A valve's position indicator needs one moving part that shows "open" or "shut" on both sides of its cover and presses the matching switch, as a rod under the floor of a channel 35.4 mm wide moves 3 mm either way from the middle. Taking the rod's M2.5 cross hole and the channel floor as datum, the rod's flat lies 8.5 mm down, through a slot 6.3 mm wide; the switch plungers lie 8.2 mm up with their tips 3.2 mm before and behind the hole, act after 1.3 mm and bottom at 4 mm, and the front switch's screw heads hang down to 3.2 mm. The marks are 27 and 33 mm forward and start 10 mm up, on scales whose faces lie 16 mm each side of the centre line, reached through cover openings 15 mm long and 2.5 mm high; it works indoors at up to 80 °C, and 1,000 are made a year.

One moulding in red PBT-GF30 joins the rod, both switches and both pointers, so pointers and switches follow the same movement.

- **Post:** 6 mm at the plate, it passes the 6.3 mm slot and stands on the rod's flat. At plunger height it is 5.8 mm thick, so 0.3 mm is free before contact. The 3 mm stroke then presses a plunger 2.7 mm, past its 1.3 mm switch point and short of the 4 mm stop.
- **Plate:** 2 mm thick and running 0.2 mm above the floor, it passes 1 mm under the switch's screw heads and 0.3 mm under the cover's edge.
- **Crossbar:** 34.9 mm long, it has 0.25 mm of play at each end. The channel thus keeps the slide from swinging round its post.
- **Pointers:** they rise from the crossbar's ends, outside the scales, and taper to 0.8 mm wide just below the marks.
- **Draft:** the post tapers 0.6° both ways from the plate. Its screw hole narrows from 3.1 to 2.7 mm, so the core draws out at the foot.

The part in CadQuery (millimetres):

```python
"""Pointer slide. A pointer on each side of the cover; at either tick the post presses that end's switch.

z = 0 is the plate's underside, 0.2 mm above the channel floor; x = y = 0 is the rod's cross hole, with x forward.
"""

import cadquery as cq

BARREL_W = 85
CHANNEL_W, CHANNEL_DEPTH = 35.4, 2
TRIP_U = -30
COVER_U = CHANNEL_DEPTH - BARREL_W / 2
POINTER_X, POINTER_W, POINTER_H, POINTER_T, SLIDE_T, SLIDE_GAP = 16, 7, 8.5, 1.2, 2, 0.2
POST_X = -14
POST_D = 6
POST_L = 21.5
TRIP_FLAT = 2
POST_FOOT = COVER_U - TRIP_U + TRIP_FLAT


def post_core():
    foot = cq.Vector(0, 0, POST_FOOT - SLIDE_GAP)
    return cq.Workplane(obj=cq.Solid.makeCone(1.55, 1.35, POST_L, foot, cq.Vector(0, 0, 1)))


span = CHANNEL_W - 0.5
p = (
    cq.Workplane("XY", origin=(-POST_D, 0, 0))
    .box(POINTER_X - POST_X + POST_D + 3, POST_D + 6, SLIDE_T, centered=(False, True, False))
    .edges("|Z")
    .fillet(3)
)
p = p.union(
    cq.Workplane("XY", origin=(POINTER_X - POST_X, 0, 0)).rect(POINTER_W, span).extrude(SLIDE_T)
)
for reach in (POST_FOOT + POST_L - SLIDE_GAP, POST_FOOT - SLIDE_GAP):
    p = p.union(cq.Workplane("XY").circle(POST_D / 2).extrude(reach, taper=0.6))
for y in ((span - POINTER_T) / 2, (POINTER_T - span) / 2):
    p = p.union(
        cq.Workplane("XY", origin=(POINTER_X - POST_X, y, SLIDE_T))
        .rect(POINTER_W, POINTER_T)
        .workplane(offset=POINTER_H - SLIDE_T)
        .rect(0.8, 0.9)
        .loft()
    )

result = p.cut(post_core())
```
